We have a removable panel in a thin round shell, and its upright edges have nothing behind them. Design the piece that backs one such edge and takes the panel's upper screw.

Heights are from the lower deck's top face; the upper deck's underside is at 184 mm. Both decks nearly touch the shell, so the piece must stand between them. Angles are about the drum's axis from the fixed shell's edge, positive toward the panel.

Shell and panel have the same section: inner radius 197.9 mm up to height 97, and 199 mm above that. The panel's edge starts at 0.2 degrees. Its 4 mm screw hole is at 2 degrees, height 169. The piece stays on the fixed shell when the panel comes off. The load is only the screw's clamping and a pupil's hand. Two a year, for one robot.

The shape is a thin curved strip with a 1.1 mm step and a screw boss. Two such pieces are simplest printed in PA12 powder.

The strip covers 8 degrees: 2 degrees, about 7 mm, lie behind the fixed shell for glue, and 6 degrees, about 21 mm, back the panel. It runs from height 3 to 181, so it clears each deck by 3 mm.

Its outer face follows both sheets at 0.1 mm distance, for the glue: radius 197.8 mm below, 198.9 mm above. The step is at height 98, 1 mm over the inner sheet's top edge. The strip is 1.6 mm thick, with a sloped inner face behind the step so that it does not thin there.

That is too thin to hold a thread, so an 8 mm boss stands 13.4 mm inward of the strip at the screw's place. Its 2.8 mm pilot runs right through for a 3.5 x 16 mm screw.

The part in build123d (millimetres):

```python
"""Panel jamb. Glued behind a rear edge of the shell; it backs the panel's edge and takes its upper screw.

z = 0 is the strip's foot, 3 mm above the lower deck's top face. Angle 0 is the screw's, 2 degrees from the fixed shell's edge.
SILL_Z, PANEL_SCREW_Z and PANEL_JAMB_Z are heights from the floor, 81 mm below the deck's top face.
"""

import math
from build123d import *

SCREW_L = 16
PILOT = 2.8
PILOT_DEPTH = 14
DRUM_R = 200
SHEET = 1
GLUE = 0.1
WALL_IN = DRUM_R - SHEET
SKIRT_R = WALL_IN - GLUE
SKIRT_IN = SKIRT_R - SHEET
SILL_Z = 178
PANEL_LAP = 2
PANEL_SCREW_Z = 250
PANEL_JAMB_Z, PANEL_JAMB_H, PANEL_JAMB_T = 84, 178, 1.6
UP = (Align.CENTER, Align.CENTER, Align.MIN)
X, Y, Z = Vector(1, 0, 0), Vector(0, 1, 0), Vector(0, 0, 1)
CUT = Mode.SUBTRACT


def sin(a):
    return math.sin(math.radians(a))


def cos(a):
    return math.cos(math.radians(a))


def around(r, angle, z=0):
    """A point at this radius from the drum's axis, by its angle from -y toward +x."""
    return Vector(r * sin(angle), -r * cos(angle), z)


def at(origin, z=Z, x=None):
    """A place whose own z (and x) point the given ways."""
    z = Vector(z)
    return Plane(origin, x_dir=x or (X if abs(z.X) < 1e-6 else Z.cross(z)), z_dir=z).location


def holes(points, way, d, depth, mode=CUT):
    """Blind holes (or pegs) that start at the points and run the given way."""
    with Locations(*[at(p, way) for p in points]):
        Cylinder(d / 2, depth, align=UP, mode=mode)


def outline(plane, points):
    """A polygon; a third number rounds that corner."""
    with BuildSketch(plane) as shape:
        with BuildLine():
            Polyline(*[p[:2] for p in points], close=True)
        make_face()
        for x, y, r in (p for p in points if len(p) == 3):
            fillet(shape.vertices().sort_by_distance((x, y, 0))[0], r)
    return shape.sketch


low, high, step, start = SKIRT_IN - GLUE, WALL_IN - GLUE, SILL_Z + 1 - PANEL_JAMB_Z, around(1, -2 * PANEL_LAP)
section = [(low, 0), (low, step), (high, step), (high, PANEL_JAMB_H), (high - PANEL_JAMB_T, PANEL_JAMB_H), (high - PANEL_JAMB_T, step + 3), (low - PANEL_JAMB_T, step + 2), (low - PANEL_JAMB_T, 0)]
with BuildPart() as jamb:
    revolve(outline(Plane((0, 0, 0), x_dir=start, z_dir=start.cross(Z)), section), Axis.Z, 4 * PANEL_LAP)
    holes([around(high - 1, 0, PANEL_SCREW_Z - PANEL_JAMB_Z)], Y, 8, PILOT_DEPTH, Mode.ADD)
    holes([around(DRUM_R, 0, PANEL_SCREW_Z - PANEL_JAMB_Z)], Y, PILOT, SCREW_L + 2)

result = jamb.part
```
